Please design the cross beam that holds both front arms of a 15.6 kg drone. The datum is the middle of its underside, on the lower deck.

- Arm roots: spigots 26 in diameter and 22 long, with a 28 shoulder and, 16.5 in from it, a 2.6 hole above and below for a locking screw's dog. The shoulders sit 51.2 out, 11.6 behind and 30 up; the axes point outward, 37° forward, rising 1.5°. Cables leave each spigot's inner end, so nothing may cross its bore.
- Decks: 68.5 apart; M3 screws at ±26 below and ±36 above.
- Side plates: inner faces ±61.3; M4 screws 30 and 42 behind, 21.5 and 43.5 up.
- Load posts: M4 at ±48, 37 behind, seated 12.5 up.
- Battery stop: plate 46 behind, M3 at ±57.3, 33 up.
- Nose screws: M3 pass through at ±36, 54.5 up.

Each rotor lifts 70 N, 377 beyond its shoulder. The posts carry 60 N. Leads run up between the roots, 10 or more behind the datum. 150 a year.

Each arm brings 70 x 0.377 = 26 N m into a spigot only 22 long. Spread linearly, that is 6 x 26,400 / (26 x 22²) = 13 MPa at the bore's ends, which 6061-T6 takes easily. One milled piece keeps both bores true to each other.

The bore has to stay free for cables, so each root is clamped from outside. A 1.2 slit opens the boss, and two M4 screws 17.5 from the axis draw it shut. A dog-point screw from below clocks the root and locks it in.

The full outline, with bosses and side flanges, exists only from 12.5 to 47.5 up, leaving about 4 to 5 of metal above and below the bores. Below and above it the beam is a web 6 thick that just reaches the decks' screws. The flanges run back along the side plates and take the battery stop; the load posts screw in where flanges and bosses meet. A window 42 x 54 saves weight, and the slits run out into it, so that the clamps can close.

The model, in build123d:

```python
"""Front beam."""

from math import cos, radians, sin
from build123d import *

SIDES = (1, -1)
UP = (0, 0, 1)
DOWN = (0, 0, -1)
RIGHT = (1, 0, 0)
AFT = (0, 1, 0)
STAND, HANG = (Align.CENTER, Align.CENTER, Align.MIN), (Align.CENTER, Align.CENTER, Align.MAX)
PITCH = {2: 0.4, 2.5: 0.45, 3: 0.5, 4: 0.7, 5: 0.8, 8: 1.25}
TAP_DRILL = {2: 1.6, 2.5: 2.05, 3: 2.5, 4: 3.3, 5: 4.2, 8: 6.8}
CLEAR = {2: 2.4, 2.5: 2.9, 3: 3.4, 4: 4.5, 5: 5.5}
LEAD_IN = 0.5


def facing(x, y, z, way):
    """A place on a face, its Z pointing out of the material: where a hole starts and a screw's head bears."""
    return Location(Plane((x, y, z), z_dir=way))


def sunk(places, depth):
    return [place * Pos(0, 0, -depth) for place in places]


def within(frames, places):
    return [frame * place for frame in frames for place in places]


HALF = 68
TAB_X = 63.3
DECK_T, SIDE_T, LOWER_Z, UPPER_Z = 1.5, 2, 249, 319
FRAME_HALF = TAB_X - SIDE_T
RIB_YS = (0, 118)
RIB_POST = 8
PAYLOAD_Z = 233
FRONT_PAYLOAD_POST = 30
FRONT_PAYLOAD_POSTS = [facing(s * 48, -66, PAYLOAD_Z + FRONT_PAYLOAD_POST, DOWN) for s in SIDES]  # under the front beam
WEB_T, WEB_HALF, FOOT_HALF, BOSS_HALF, JAW_HALF, SPIGOT_D, SPIGOT_L = 6, 40.5, 31.5, 16, 22, 26, 22
FRONT_WEB_Y, REAR_WEB_Y, FRONT_BOSS_Z, REAR_BEAM_H = -103, 118, (PAYLOAD_Z + FRONT_PAYLOAD_POST, 298), 37.5
BEAM_FLOOR_SCREWS = [facing(s * 26, FRONT_WEB_Y, LOWER_Z, DOWN) for s in SIDES]
DECK_SCREWS = [facing(s * x, y, UPPER_Z + DECK_T, UP) for x, y in ((36, FRONT_WEB_Y), *((FRAME_HALF - RIB_POST / 2, y) for y in RIB_YS)) for s in SIDES]
FLANGE_END, FLANGE_YS, FLANGE_THREAD, RIB_SIDE_ZS = 46, (30, 42), 7.2, (272, 304)  # a beam's flange for a side plate, measured from its web
FLANGE_HOLES = [(FRONT_WEB_Y + y, z) for y in FLANGE_YS for z in (272, 294)] + [(REAR_WEB_Y - y, z) for y in FLANGE_YS for z in (326, 346)]
SIDE_HOLES = [(y, z) for y in RIB_YS for z in RIB_SIDE_ZS]
FLANGE_SCREWS, SIDE_SCREWS = ([facing(s * TAB_X, y, z, (s, 0, 0)) for y, z in holes for s in SIDES] for holes in (FLANGE_HOLES, SIDE_HOLES))
BEZEL_SCREWS = [facing(s * 36, FRONT_WEB_Y + WEB_T / 2, 305, AFT) for s in SIDES]  # reached through the battery's bay, outboard of all leads
BEZEL_INSERTS = sunk(BEZEL_SCREWS, WEB_T)
STOP_Y, STOP_T, STOP_Z = FRONT_WEB_Y + FLANGE_END, 2.5, 283.5  # a plate across the front beam's flanges
STOP_SCREWS = [facing(s * (FRAME_HALF - 4), STOP_Y + STOP_T, STOP_Z, AFT) for s in SIDES]
DECK_TOP = UPPER_Z + DECK_T
FRONT_ARM = dict(y=-104, z=281, sweep=-37, rise=1.5, split=67, reach=356, fold=108)
REAR_ARM = dict(y=115, z=338, sweep=29, rise=-4, split=70, reach=309, fold=119)  # folded, it lies along the fuselage, inside the front arm
ROOT_D = 28
ROOT_SEAT = -88
PINCH_XS, PINCH_Y, PINCH_L, SLIT = (ROOT_SEAT - 5.5, ROOT_SEAT - SPIGOT_L + 5.5), 17.5, 25, 1.2  # two M4 screws across a slit clamp each root in its beam
SET_L = 6
DOG_L = 2


def arm_frame(arm, side):
    return Pos(side * HALF, arm["y"], arm["z"]) * Rot(0, 0, 90 - side * (90 - arm["sweep"])) * Rot(0, -arm["rise"], 0)


ARM_LIST = [(arm, side) for arm in (FRONT_ARM, REAR_ARM) for side in SIDES]
HANDS = (1, -1, -1, 1)  # 1: the arm folds, and its rotor turns, anticlockwise seen from above
SPLITS = [arm_frame(arm, side) * Pos(arm["split"], 0, 0) for arm, side in ARM_LIST]
KEY_SIDES = (-1, -1, 1, 1)  # the front roots' screws are reached from below, the rear ones' from above
SET_SCREWS = [split * facing(PINCH_XS[1], 0, s * (SPIGOT_D / 2 - DOG_L + SET_L), (0, 0, s)) for split, s in zip(SPLITS, KEY_SIDES)]
PINCH_SCREWS = [facing(*tuple((split * Pos(x, -hand * PINCH_Y, 0)).position)[:2], DECK_TOP + REAR_BEAM_H if s > 0 else FRONT_BOSS_Z[0], (0, 0, s))
                for split, hand, s in zip(SPLITS, HANDS, KEY_SIDES) for x in PINCH_XS]


def drill(places, d, depth, start=0):
    with Locations(*sunk(places, start)):
        Cylinder(d / 2, depth - start, align=HANG, mode=Mode.SUBTRACT)


def tap(places, m, depth):
    """A blind thread, with the tap drill three pitches deeper."""
    drill(places, m, depth)
    drill(places, TAP_DRILL[m], depth + 3 * PITCH[m])


def lead_in(places, d, size=LEAD_IN, beyond=0):
    """A bevel at the mouth of a bore."""
    with Locations(*sunk(places, size)):
        Cone(d / 2, d / 2 + size + beyond, size + beyond, align=STAND, mode=Mode.SUBTRACT)


def outline(points, plane=Plane.XY):
    """A sketch through corners (u, v) or (u, v, radius)."""
    with BuildSketch(plane) as sketch:
        Polygon(*[p[:2] for p in points], align=None)
        for p in points:
            if len(p) > 2:
                fillet(sketch.vertices().sort_by_distance((*p[:2], 0))[0], p[2])
    return sketch.sketch


def both_halves(points):
    """The corners of one half, and the same mirrored across the second axis."""
    return points + [(-p[0], *p[1:]) for p in points[::-1]]


def prism(points, plane, start, end, mode=Mode.ADD):
    extrude(outline(points, plane.offset(start)), end - start, dir=plane.z_dir, mode=mode)


def beam_plan(arm, web_y):
    """A beam seen from above: the web, and at each end the boss that takes an arm root, with its clamp's jaws on one side and its flange for a side plate on the other."""
    c, s = cos(radians(arm["sweep"])), sin(radians(arm["sweep"]))
    out, face = (1 if s > 0 else -1), arm["split"] + ROOT_SEAT + 1.2

    def corner(along, aside):
        return HALF + along * c - aside * out * s, arm["y"] + along * s + aside * out * c

    inner_y, outer_y, heel, toe = web_y - out * WEB_T / 2, web_y + out * WEB_T / 2, corner(face - SPIGOT_L - 1.2, -BOSS_HALF), corner(face, JAW_HALF)
    root, neck = (heel[0] - (inner_y - heel[1]) * s / c, inner_y), (toe[0] + (outer_y - toe[1]) * c / s, outer_y)
    flange = [(FRAME_HALF, toe[1] - (FRAME_HALF - toe[0]) * c / s, 1.5), (FRAME_HALF, web_y - out * FLANGE_END, 1.5), (FRAME_HALF - 8, web_y - out * FLANGE_END, 3)]
    half = [(*neck, 8.5), (*toe, 2), *flange, (*heel, 3), (*root, 8.5)]
    return both_halves([(p[0], p[1] - web_y, *p[2:]) for p in half])


SOCKET_DEPTH, SEAT_D, SEAT_BEVEL, BEAM_THREAD, PINCH_THREAD, WINDOW_REACH = SPIGOT_L + 3, ROOT_D + 1, 0.3, 7.5, PINCH_L + 1.2, 8


def slit_frame(split):
    """Level, on a root's axis in the middle of its spigot: X runs along the arm."""
    (x, y, z), along = (split * Pos(ROOT_SEAT - SPIGOT_L / 2, 0, 0)).position, Plane(split).x_dir
    return Location(Plane((x, y, round(2 * z) / 2), x_dir=(along.X, along.Y, 0), z_dir=UP))


def jaw_depth(split, pinch):
    """From a pinch screw's head to the middle of its slit."""
    return abs(slit_frame(split).position.Z - pinch.position.Z)


def root_sockets(splits, hands, dogs, pinches):
    """Bores and seats for two arm roots, each slit to the beam's window, with the holes of their screws."""
    seats = [split * facing(ROOT_SEAT, 0, 0, RIGHT) for split in splits]
    drill(seats, SPIGOT_D, SOCKET_DEPTH)
    drill(seats, SEAT_D, 0, -4)
    lead_in(seats, SPIGOT_D, SEAT_BEVEL, beyond=2.6)
    drill(dogs, 4, SET_L, -2)
    tap(pinches, 4, PINCH_THREAD)
    drill(pinches, CLEAR[4], jaw_depth(splits[0], pinches[0]))
    with Locations(*[slit_frame(split) * Pos(0, -hand * JAW_HALF, 0) for split, hand in zip(splits, hands)]):
        Box(SPIGOT_L + 12, 2 * JAW_HALF, SLIT, mode=Mode.SUBTRACT)


FRONT_BEAM = Pos(0, FRONT_WEB_Y, LOWER_Z + DECK_T)
FRONT_BEAM_H = UPPER_Z - LOWER_Z - DECK_T
FRONT_BEAM_TAPS = within([FRONT_BEAM.inverse()], sunk(BEAM_FLOOR_SCREWS + DECK_SCREWS[:2], DECK_T))
BEZEL_HOLES = within([FRONT_BEAM.inverse()], [place * Rot(180, 0, 0) for place in BEZEL_INSERTS])
FRONT_FLANGE_TAPS = within([FRONT_BEAM.inverse()], sunk(FLANGE_SCREWS[:8], SIDE_T))
STOP_TAPS = within([FRONT_BEAM.inverse()], sunk(STOP_SCREWS, STOP_T))
FRONT_ROOTS, FRONT_SET_TAPS, FRONT_PINCHES = (within([FRONT_BEAM.inverse()], places) for places in (SPLITS[:2], SET_SCREWS[:2], PINCH_SCREWS[:4]))
FRONT_PAYLOAD_TAPS = within([FRONT_BEAM.inverse()], FRONT_PAYLOAD_POSTS)
BOSS_LOW, BOSS_HIGH = (z - FRONT_BEAM.position.Z for z in FRONT_BOSS_Z)
FRONT_WINDOW = ((42, 54, 8), FRONT_BEAM_H / 2)


def beam_window(size, z):
    with BuildSketch(Plane.XZ) as window:
        with Locations((0, z)):
            RectangleRounded(*size)
    return window.sketch


with BuildPart() as beam:
    prism(beam_plan(FRONT_ARM, FRONT_WEB_Y), Plane.XY, BOSS_LOW, BOSS_HIGH)
    for half, low, high in ((FOOT_HALF, 0, BOSS_LOW), (WEB_HALF, BOSS_HIGH, FRONT_BEAM_H)):
        with BuildSketch(Plane.XY.offset(low)):
            RectangleRounded(2 * half, WEB_T, 1)
        extrude(amount=high - low)
    extrude(beam_window(*FRONT_WINDOW), WINDOW_REACH, both=True, mode=Mode.SUBTRACT)
    root_sockets(FRONT_ROOTS, HANDS[:2], FRONT_SET_TAPS, FRONT_PINCHES)
    tap(FRONT_BEAM_TAPS + STOP_TAPS, 3, BEAM_THREAD)
    tap(FRONT_FLANGE_TAPS + FRONT_PAYLOAD_TAPS, 4, FLANGE_THREAD)
    drill(BEZEL_HOLES, CLEAR[3], WEB_T)

result = beam.part
```
